- Steadies the 12 mm steel shaft of an umbrella where it leaves the top of a drone's hub.
- The shaft is pushed in from above at assembly. For stowing it slides up by 155 mm, right out of the collar: its lower end goes from 67 mm below the cover's top to 88 mm above it. The 11.1 mm inner tube on which it slides stays in the hub.
- Datum: the shaft's axis, on the flat top of the hub's cover.
- Below the 3 mm cover, the hub offers two pilot holes for 2.9 mm tapping screws, 17 mm to each side along x and 12 mm deep.
- Side load: about 20 N, from wind on the canopy.
- Keep clear of the flight controller beyond y = −15, the battery shelf beyond y = 16, and leads beyond x = ±30. The radio receiver's 2 mm lead comes nearer: it climbs from x = 10, y = 16, 6 mm above the cover, to x = 27, y = 8, 18 mm above it.
- Outdoors, in light rain. One piece a year.

With only 20 N to bear, length of guidance matters more than strength. The collar is 14 mm high. Screws 25 mm long pass it and the 3 mm cover, and still bite 8 mm into the hub.

It is printed in PETG with the bore upright. The bore comes out round, and side loads run along the layers instead of peeling them apart. At 12.4 mm it leaves the shaft 0.2 mm all round to slide, and a 45° countersink at the top guides the shaft in, at assembly and each time it comes down again. The inner tube can then stand 0.65 mm off centre in the bore, and the countersink's 13.6 mm mouth still catches the shaft.

The plan is a bar 48 mm long. It is 19 mm wide at the shaft, which leaves 3.3 mm of wall, and narrows to 12 mm at the ends. That stays inside the gap between controller and battery shelf, and stops short of the leads beyond x = ±30. The radio receiver's lead climbs past one corner with over 2 mm to spare.

CAD program (build123d, mm):

```python
"""Shaft collar."""

from build123d import *

SIDES = (1, -1)
M3_CLEAR = 3.4
SHAFT_D = 12
COLLAR, COLLAR_END_W, COLLAR_SCREW_X = (48, 19, 14), 12, 17


def level(z):
    return Plane.XY.offset(z)


with BuildPart() as collar:
    with BuildSketch() as outline:
        half = [(COLLAR[0] / 2, -COLLAR_END_W / 2), (COLLAR[0] / 2, COLLAR_END_W / 2), (SHAFT_D / 2, COLLAR[1] / 2), (-SHAFT_D / 2, COLLAR[1] / 2)]
        Polygon(*half, *[(-x, -y) for x, y in half], align=None)
        fillet(outline.vertices(), 2)
    extrude(amount=COLLAR[2])
    with Locations(level(COLLAR[2])):
        CounterSinkHole(SHAFT_D / 2 + 0.2, SHAFT_D / 2 + 0.8, counter_sink_angle=90)
        with Locations(*[(s * COLLAR_SCREW_X, 0) for s in SIDES]):
            Hole(M3_CLEAR / 2)

result = collar.part
```
